Design the cage over the four rotors of a 38 g indoor quadcopter, by which it is also picked up. Heights are from the floor, radii from the centre axis. The rotors are 39.5 mm across on a 44 mm square, and their hubs end at 28.5 mm. A finger must reach a 6.6 mm button near the axis. The surrounding ring has an inner radius of 54.6 mm and ends at 30 mm; seats at the front, rear and sides carry the cage at 28.8 mm. On each diagonal a 2.4 mm round socket, centred at radius 54.35 mm, opens upward at 28.3 mm. On its outer side stands a 2 mm wide key, reaching in to radius 54.35 mm, with an underside to catch at 24.6 mm. Below the key the socket is open on the outer side of the strut that holds it, where a fingernail can reach in from under the ring. The cage must come off without tools and stay below 45 mm. The yearly need is 200,000.

Lightness and a springy catch point to moulded PP. A dome of 150 mm radius stands well clear of the hubs and reaches 40.3 mm. Its bars are 2 to 2.2 mm wide and 1.1 mm thick, with a keel 0.8 to 1 mm wide and 0.6 mm deep under the diagonal spokes and the middle ring to stiffen them for little weight. The front and rear arcs of that ring lie 3.2 mm lower, which still leaves about 4 mm above the level of the hubs. The centre is open, 21.4 × 24.2 mm, for a finger.

Four pegs enter the sockets, and their barbs catch 0.45 mm under the keys. Lifting the craft by the dome draws the pegs inward, so each has a round back that already lies on the socket's wall. The rim is notched at the keys, and through these notches the mould reaches the barbs without side cores.

CAD program (build123d, mm):

```python
"""Guard."""

import math
from functools import cache
from build123d import *

ARM_ANGLES = {"rear left": 45, "rear right": 135, "front right": 225, "front left": 315}
SEAM_Z = 14  # default reference height of a drafted prism
DRAFT, SHUT_OFF = 1, 3  # degrees; the second where steel shuts on steel
EGG_HALF_H = 12
SOCKET_TOP_Z = 28.3
HOOK_HOLE_D = 2.4  # in the strut's end, for the guard's hook
RING_D = 120
KEY_R, KEY_W, KEY_LOW_Z = 54.35, 2, 24.6  # the guard's hooks catch under these keys
GUARD_TOP_Z, GUARD_DOME_R = 40.7, 150
BAR_W, BAR_T, BAR_EDGE, BAR_CORNER = 2.2, 1.1, 0.2, 0.6
KEEL_W, KEEL_H = 0.8, 0.6  # a rib under the diagonal spokes and the middle ring
RIM_R, RIM_W, RIM_Z = 54.35, 1.1, (28.8, 30.1)
RIM_GATE_X = RIM_R - 0.3  # a flat on the rim keeps the gate's vestige off the ring
MID_R, INNER_R, INNER_W, SIDE_BAR_X = 31.2, 13.1, 2, 11.7
MID_W, DIP, DIP_ANGLES = 2.1, 3.2, (36.5, 43.5)  # front and rear arcs of the middle ring lie lower, and climb between these angles
SPOKE_DROP = 0.5  # the short spokes start this far under the middle ring
HOOK_W, HOOK_BARB, HOOK_TIP_T, HOOK_LEAD = 1.2, 0.5, 0.4, 1.3  # tip and barb together pass the strut's socket
HOOK_BACK_R = KEY_R - HOOK_HOLE_D / 2  # the peg's root lies on the socket's wall without play, and the springy rim takes up the scatter
HOOK_FACE_R, HOOK_CATCH_Z = KEY_R - 0.05, KEY_LOW_Z - 0.2
SHOULDER_IN = 52.5


def lean(height, angle=DRAFT):
    """What a drafted wall gains over that height."""
    return height * math.tan(math.radians(angle))


def polar(radius, angle):
    return radius * math.cos(math.radians(angle)), radius * math.sin(math.radians(angle))


def on_arms(radius=0):
    return PolarLocations(radius, len(ARM_ANGLES), ARM_ANGLES["rear left"])


def dome_z(radius):
    """Top of the guard's dome."""
    return GUARD_TOP_Z - GUARD_DOME_R + math.sqrt(GUARD_DOME_R**2 - radius**2)


def prism(points, width, plane=Plane.XZ, draft=0, at=SEAM_Z):
    """An outline on that plane, extruded evenly to both sides. With draft it has that width at that height, and widens upward."""
    with BuildPart() as block:
        with BuildSketch(plane):
            Polygon(*points, align=None)
        extrude(amount=width / 2 + abs(draft), both=True)
        if draft:
            with BuildSketch(Plane.YZ):
                low, high = (width / 2 + lean(way * EGG_HALF_H, draft) for way in (-1, 1))
                Polygon((-low, at - EGG_HALF_H), (low, at - EGG_HALF_H), (high, at + EGG_HALF_H), (-high, at + EGG_HALF_H), align=None)
            extrude(amount=RING_D, both=True, mode=Mode.INTERSECT)
    return block.part


def rib(x0, x1, y0, y1, top, depth, angle=DRAFT / 2):
    """A drafted block with that top face; a negative depth makes it hang from above."""
    grow = lean(abs(depth), angle)
    with BuildPart() as block:
        for z, more in ((top, 0), (top - depth, grow)):
            with BuildSketch(Plane.XY.offset(z)):
                with Locations(((x0 + x1) / 2, (y0 + y1) / 2)):
                    Rectangle(abs(x1 - x0) + 2 * more, abs(y1 - y0) + 2 * more)
        loft(ruled=True)
    return block.part


def dome(drop, thick):
    """A layer of the guard's dome."""
    reach = RIM_R + 1
    with BuildPart() as layer:
        with BuildSketch(Plane.XZ):
            with BuildLine():
                top = ThreePointArc(*((r, dome_z(r) - drop) for r in (0, MID_R, reach)))
                low = ThreePointArc(*((r, dome_z(r) - drop - thick) for r in (0, MID_R, reach)))
                Line(top @ 0, low @ 0)
                Line(top @ 1, low @ 1)
            make_face()
        revolve(axis=Axis.Z)
    return layer.part


def spoke_plan(start):
    """A spoke along +x, which flares into the rim."""
    with BuildSketch() as plan:
        Circle(RIM_R - 0.1)
        Circle(RIM_R - RIM_W + 0.02, mode=Mode.SUBTRACT)
        with Locations((start, 0)):
            Rectangle(RIM_R - RIM_W / 2 - start, BAR_W, align=(Align.MIN, Align.CENTER))
        fillet(plan.vertices().filter_by(lambda v: v.X > start + 1 and abs(abs(v.Y) - BAR_W / 2) < 0.01), BAR_CORNER)
        Rectangle(RIM_R, BAR_W + 2 * BAR_CORNER - 0.2, align=(Align.MIN, Align.CENTER), mode=Mode.INTERSECT)
    return plan.sketch


def radial(angle):
    """The upright plane through the axis, that far clockwise from +y."""
    return Plane.XZ.rotated((0, 0, 90 - angle))


def swept_dip(low, high):
    """The outline low, revolved through the dip about +y, and its two ramps up to the outline high."""
    start, end = DIP_ANGLES
    with BuildPart() as dip:
        with BuildSketch(radial(start)):
            Polygon(*low, align=None)
        revolve(axis=Axis.Z, revolution_arc=2 * start)
        for side in (-1, 1):
            for angle, points in ((start, low), (end, high)):
                with BuildSketch(radial(side * angle)):
                    Polygon(*points, align=None)
            loft(ruled=True)
    return dip.part


@cache
def guard_dip():
    """A low arc of the middle ring with its two ramps and its spoke."""
    inner, outer = MID_R - MID_W / 2, MID_R + MID_W / 2
    root, crest = KEEL_W / 2 + 0.1, KEEL_W / 2 + 0.05
    keel = [(MID_R - root, BAR_T), (MID_R - crest, BAR_T + KEEL_H), (MID_R + crest, BAR_T + KEEL_H), (MID_R + root, BAR_T)]
    corners = [(inner, BAR_T), *keel, (outer, BAR_T), (outer, BAR_EDGE), (outer - BAR_EDGE, 0), (inner + BAR_EDGE, 0), (inner, BAR_EDGE)]
    low, high = ([(r, dome_z(r) - drop - under) for r, under in corners] for drop in (DIP, 0.1))
    start, end = (MID_R, dome_z(MID_R) - DIP - SPOKE_DROP - 0.1), (RIM_R, RIM_Z[1] - 0.2)
    with BuildPart() as arc:
        with BuildSketch():
            add(spoke_plan(MID_R + 0.2), rotation=90)
        extrude(amount=GUARD_TOP_Z)
        add(prism([start, end, (end[0], end[1] - BAR_T + 0.05), (start[0], start[1] - BAR_T)], 2 * BAR_W, Plane.YZ), mode=Mode.INTERSECT)
        add(swept_dip(low, high))
    return arc.part


@cache
def guard_hook():
    """Shoulder and barbed peg under a diagonal spoke; a fingernail frees the barb from under the ring.
    The peg's round back bears in the strut's socket, so that a pull on the dome doesn't draw the barb off its key."""
    face, catch, root, tip = HOOK_FACE_R, HOOK_CATCH_Z, RIM_Z[0] + 0.2, HOOK_CATCH_Z - HOOK_LEAD
    back = lean(root - catch, SHUT_OFF)
    with BuildPart() as hook:
        for radius, z in ((face - HOOK_TIP_T, tip), (HOOK_BACK_R, SOCKET_TOP_Z)):
            with BuildSketch(Plane.XY.offset(z)):
                with Locations((radius, 0)):
                    Circle(HOOK_HOLE_D / 2, align=(Align.MIN, Align.CENTER))
        loft(ruled=True)
        add(prism([
            (SHOULDER_IN, root), (SHOULDER_IN, tip), (face, tip), (face + HOOK_BARB, catch - 0.3),
            (face + HOOK_BARB, catch), (face, catch), (face - back - 0.01, root),
        ], HOOK_W), mode=Mode.INTERSECT)
        with BuildSketch(Plane.XY.offset(SOCKET_TOP_Z)):
            with Locations(((SHOULDER_IN + face) / 2, 0)):
                RectangleRounded(face - SHOULDER_IN - 0.2, BAR_W - 0.1, 0.5)
        extrude(amount=RIM_Z[1] - SOCKET_TOP_Z - 0.1)
    return hook.part


def guard_notch():
    """The rim steps back at each key; the mould reaches the barb through here."""
    return rib(HOOK_FACE_R, RIM_R + 1, -KEY_W / 2 + 0.05, KEY_W / 2 - 0.05, HOOK_CATCH_Z, -7, SHUT_OFF)


def guard_keels():
    """Ribs under the diagonal spokes and the high arcs of the middle ring"""
    start, edge = SIDE_BAR_X * math.sqrt(2), polar(RIM_R, 90.3 - DIP_ANGLES[1])
    with BuildPart() as keels:
        with BuildSketch():
            Circle(MID_R + KEEL_W / 2)
            Circle(MID_R - KEEL_W / 2, mode=Mode.SUBTRACT)
            with PolarLocations(0, 2):
                Polygon((0, 0), edge, (-edge[0], edge[1]), align=None, mode=Mode.SUBTRACT)
            with on_arms(start):
                Rectangle(SHOULDER_IN + 0.5 - start, KEEL_W, align=(Align.MIN, Align.CENTER))
        extrude(amount=GUARD_TOP_Z)
        add(dome(BAR_T / 2, BAR_T / 2 + KEEL_H), mode=Mode.INTERSECT)
    return keels.part


@cache
def make_guard():
    inside = SIDE_BAR_X - INNER_W / 2
    with BuildPart() as arches:
        with BuildSketch():
            Circle(MID_R + MID_W / 2)
            Circle(MID_R - MID_W / 2, mode=Mode.SUBTRACT)
            with PolarLocations(0, 2):
                Polygon((0, 0), (RIM_R, RIM_R), (-RIM_R, RIM_R), align=None, mode=Mode.SUBTRACT)
            with on_arms():
                add(spoke_plan(inside * math.sqrt(2) + BAR_W / 2))
            with GridLocations(2 * SIDE_BAR_X, 0, 2, 1):
                Rectangle(INNER_W, 2 * inside + BAR_W * math.sqrt(2))
            with BuildSketch():
                Circle(INNER_R + INNER_W / 2)
                Rectangle(2 * SIDE_BAR_X, 2 * MID_R, mode=Mode.INTERSECT)
            with BuildSketch(mode=Mode.SUBTRACT):
                Circle(INNER_R - INNER_W / 2)
                Rectangle(2 * inside, 2 * MID_R, mode=Mode.INTERSECT)
        extrude(amount=GUARD_TOP_Z + 1)
        fillet(arches.edges().filter_by(Axis.Z).filter_by(lambda edge: edge.distance_to((0, 0, 0)) < MID_R + MID_W), BAR_CORNER * 0.75)
        add(dome(0, BAR_T), mode=Mode.INTERSECT)
        crown = arches.faces().sort_by(SortBy.AREA)[-2:].sort_by(Axis.Z)[-1]
        chamfer(crown.edges(), BAR_EDGE)
    with BuildPart() as side_spokes:
        with BuildSketch():
            with PolarLocations(0, 2):
                add(spoke_plan(MID_R))
        extrude(amount=GUARD_TOP_Z)
        add(dome(SPOKE_DROP, BAR_T), mode=Mode.INTERSECT)
    with BuildPart() as guard:
        with BuildSketch(Plane.XZ):
            with Locations((RIM_R - RIM_W / 2, sum(RIM_Z) / 2)):
                rim = Rectangle(RIM_W, RIM_Z[1] - RIM_Z[0])
            fillet(rim.vertices().group_by(Axis.Y)[-1], BAR_EDGE)
        revolve(axis=Axis.Z)
        add([arches.part, side_spokes.part, guard_keels()])
        with PolarLocations(0, 2):
            add(guard_dip())
        with on_arms():
            add(guard_hook())
            add(guard_notch(), mode=Mode.SUBTRACT)
        split(bisect_by=Plane.YZ.offset(RIM_GATE_X), keep=Keep.BOTTOM)
    return guard.part


result = make_guard()
```
